A 7 kg surveying instrument hangs from a handle bar on two legs; this is the left one. From the point where its axes cross (x to the right, y to the rear, z up), the leg stands in a step of the frame, with a wall at y = -44 and a floor at z = 39; behind the wall, the frame's top is at about z = 62. An M6 thread, 8 mm deep, enters that wall at x = -55, z = 55. The bar is 16 mm across and ends at x = -61, y = 38, z = 127, with an M5 thread. The telescope swings between the legs, inside x = -35. An outer guard, from x = -66.8 outward and behind y = 38 wrapped inward to x = -50.8, needs an M3 thread at (y -27.3, z 87), and an inner cap an M2.5 one at (3.4, 119). At a 3 g jolt each leg lifts 102 N. Outdoors; 2,500 a year.

The bar is 82 mm behind the wall, so lifting tries to peel the foot off it. Past its rounded lower edge, the foot starts to bear 14.4 mm under the screw, which gives 102 x 82 / 14.4 = 581 N in the M6, or 29 MPa. One screw is enough, through 9.5 mm of metal, with its head sunk in a pocket from the front.

A leaning arm with a foot, bosses and hollows is a casting's shape, and the volume should pay for a die. It is A380, then drilled, tapped and painted.

The arm is a channel 12 mm deep overall, hollowed by 9 mm to leave a 3 mm inner wall. It opens outward, where the guard hides it and the die can draw. The foot is hollowed from behind so that its walls stay even.

At the top the arm thins to a plate 5.5 mm thick, from x = -61 to -66.5. The bar's end butts against it, and the cap has room on the inner side. The whole leg stays outside x = -35.7, clear of the telescope.

The part in CadQuery (millimetres):

```python
"""Left leg. x and y are measured from the point where the axes cross, but z = 0 lies 238 below it."""

import math
import cadquery as cq

SEAM = 0.3  # between two covers
PITCH = {1.6: 0.35, 2: 0.4, 2.5: 0.45, 3: 0.5, 4: 0.7, 5: 0.8, 6: 1.0}
CLEAR = {1.6: 1.8, 2: 2.4, 2.5: 2.9, 3: 3.4, 4: 4.5, 5: 5.5, 6: 6.6}


def outline(corners, plane, height=0.0, inset=0.0, least=0.3):
    """The closed row of edges through corners (u, v, radius), counter-clockwise. inset moves all sides inward, or each side by its own amount."""
    count = len(corners)
    insets = inset if isinstance(inset, (list, tuple)) else [inset] * count
    points = [cq.Vector(c[0], c[1], height) for c in corners]
    ways = [(points[(k + 1) % count] - points[k]).normalized() for k in range(count)]
    bends = []
    for k, corner in enumerate(corners):
        a, b, before, after = ways[k - 1], ways[k], insets[k - 1], insets[k]
        sine = a.cross(b).z
        point = points[k] + (b * before - a * after) * (1 / sine)
        radius = 0
        if len(corner) > 2 and corner[2]:
            radius = max(corner[2] - math.copysign(1, sine) * (before + after) / 2, min(least, corner[2]))
        half = abs(math.atan2(sine, a.dot(b))) / 2
        reach = radius * math.tan(half)
        crest = point + (b - a).normalized() * (radius / math.cos(half) - radius) if radius else None
        bends.append([p and plane.toWorldCoords(p) for p in (point - a * reach, crest, point + b * reach)]
                     if crest is not None else
                     [plane.toWorldCoords(point), None, plane.toWorldCoords(point)])
    edges = []
    for k, (start, crest, end) in enumerate(bends):
        if crest is not None:
            edges.append(cq.Edge.makeThreePointArc(start, crest, end))
        edges.append(cq.Edge.makeLine(end, bends[(k + 1) % count][0]))
    return edges


def lofted(corners, levels, plane):
    """A solid through one outline at two levels (height above the plane, inset)."""
    low, high = [outline(corners, cq.Plane.named(plane), height, inset) for height, inset in levels]
    faces = [cq.Face.makeFromWires(cq.Wire.assembleEdges(edges)) for edges in (low, high)]
    for a, b in zip(low, high):
        if a.geomType() == "LINE":
            quad = [a.startPoint(), a.endPoint(), b.endPoint(), b.startPoint()]
            faces.append(cq.Face.makeFromWires(cq.Wire.makePolygon(quad, close=True)))
        else:
            faces.append(cq.Face.makeRuledSurface(a, b))
    return cq.Workplane(obj=cq.Solid.makeSolid(cq.Shell.makeShell(faces)))


def lean(length, angle):
    return abs(length) * math.tan(math.radians(angle))


def drafted(corners, start, end, plane, angle):
    """A prism that narrows from start to end by the draft angle."""
    return lofted(corners, [(start, 0.0), (end, lean(end - start, angle))], plane)


def oblong(u0, u1, v0, v1, radius=0.0):
    return [(u0, v0, radius), (u1, v0, radius), (u1, v1, radius), (u0, v1, radius)]


def peg(at, along, d, length, angle):
    """A boss or core pin, d across at its root."""
    return cq.Workplane(obj=cq.Solid.makeCone(d / 2, d / 2 - lean(length, angle), length, cq.Vector(*at), cq.Vector(*along)))


FRAME_X, GAP_X = 66, 35  # half widths
STEP_Y, STEP_Z = -44, 277  # the step that the handle's foot stands in
HANDLE_SCREW = (55, 293)
GRIP_Y, GRIP_Z, GRIP_UNDER, GRIP_TOP = 38, 365, 351.5, 379.2
HANDLE_BACK = [(-22.5, 311, 12), (20, GRIP_UNDER, 16)]
HANDLE_FRONT = [(13, 380, 26), (-56.3, 318, 22)]
LEG_X, LEG_OUT, LEG_WEB, CAP_SEAM_Z = 54.5, FRAME_X + 0.5, 61, 348.5
LEG_FRONT = [(GAP_X + 0.7, 270), (80, 270), (80, 390), (LEG_WEB, 390), (LEG_WEB, CAP_SEAM_Z), (LEG_X, CAP_SEAM_Z - 0.2), (LEG_X, 317, 3), (GAP_X + 0.7, 302, 1)]
LEG_SIDE = [(-58.7, STEP_Z + 0.6), (STEP_Y, STEP_Z + 0.6, 1), (STEP_Y, 300.7), (-22.7, 301.1), *HANDLE_BACK, (GRIP_Y - SEAM, GRIP_UNDER), (GRIP_Y - SEAM, 354.5), (46, 354.5, 3), (46, 376, 6), (GRIP_Y - SEAM, 376.4), (GRIP_Y - SEAM, GRIP_TOP), *HANDLE_FRONT]
LEG_POCKET = [(-53.7, 300, 1.5), (-47, 300, 1.5), (-46.6, 303.2, 1.2), (-25.8, 303.2, 2), (-25.5, 312.3, 12), (9.5, 345.5, 2), (-20.8, 345.5, 4), (-53.3, 316.5, 19)]
FOOT_POCKET = [(39, 280.6, 1.5), (63.3, 280.6, 1.5), (63.3, 286.6, 1.5), (48.6, 286.6, 1.5), (48.6, 297.4, 1.5), (39, 297.4, 1.5)]
HANDLE_HEAD_Y, HANDLE_HEAD_D = -53.5, 12
GUARD_SCREW = (-27.3, 325)
CAP_SCREW = (3.4, 357)


def leg_casting():
    """The casting, drawn on +x."""
    swell = [-0.35, 0, -0.35, *[-0.4] * 9, -0.8, -1.8]
    front = cq.Wire.assembleEdges(outline(LEG_FRONT, cq.Plane.named("XZ")))
    leg = lofted(LEG_SIDE, [(GAP_X, swell), (LEG_OUT, 0)], "YZ").intersect(
        cq.Workplane("XZ").newObject([front]).toPending().extrude(70, both=True)
    )
    pocket = (
        drafted(LEG_POCKET, LEG_OUT + 1, GAP_X, "YZ", 2)
        .intersect(
            cq.Workplane("XZ")
            .polyline([(41, 290), (80, 290), (80, 360), (LEG_X + 3, 360), (LEG_X + 3, 315.5), (41, 302.5)])
            .close()
            .extrude(70, both=True)
        )
        .cut(peg((LEG_X, *GUARD_SCREW), (1, 0, 0), 7.6, 15, 2))
    )
    return (
        leg.cut(pocket)
        .cut(drafted(oblong(-53.2, -47.5, 289.5, 302, 1.5), LEG_OUT + 1, LEG_WEB, "YZ", 3))
        .cut(drafted(FOOT_POCKET, -STEP_Y - 1, 54.5, "XZ", 3))
        .cut(peg((HANDLE_SCREW[0], HANDLE_HEAD_Y, HANDLE_SCREW[1]), (0, -1, 0), HANDLE_HEAD_D - 0.6, 8, -3))
        .cut(peg((HANDLE_SCREW[0], HANDLE_HEAD_Y - 1, HANDLE_SCREW[1]), (0, 1, 0), CLEAR[6] - 0.2, 12, -2))
    )


def drilled(at, d, depth, thread=()):
    """What drill and tap take away from the outer side: depth is that of the full diameter, the point lies beyond it."""
    r = d / 2
    mouth = [(thread[0] / 2, -0.2), (thread[0] / 2, thread[1]), (r, thread[1])] if thread else [(r, -0.2)]
    profile = [(0, -0.2), *mouth, (r, depth), (0, depth + r / math.tan(math.radians(59)))]
    plane = cq.Plane(origin=(LEG_OUT, *at), xDir=(0, 1, 0), normal=(0, 0, 1))
    return cq.Workplane(plane).polyline(profile).close().revolve(360, (0, 0, 0), (0, 1, 0))


def tapped(at, size, depth, through=False):
    """A thread of that depth, in a hole that is drilled three pitches deeper."""
    lead = PITCH[size]
    d = round((size - lead) * 20) / 20
    if through:
        return drilled(at, d, depth + 2 * lead + 0.5, (size, depth + 2 * lead))
    return drilled(at, d, depth + 3 * lead, (size, depth))


result = (
    leg_casting()
    .cut(tapped(GUARD_SCREW, 3, 7.5))
    .cut(tapped(CAP_SCREW, 2.5, LEG_OUT - LEG_WEB, through=True))
    .cut(drilled((GRIP_Y, GRIP_Z), CLEAR[5], 6))
    .mirror("YZ")
)
```
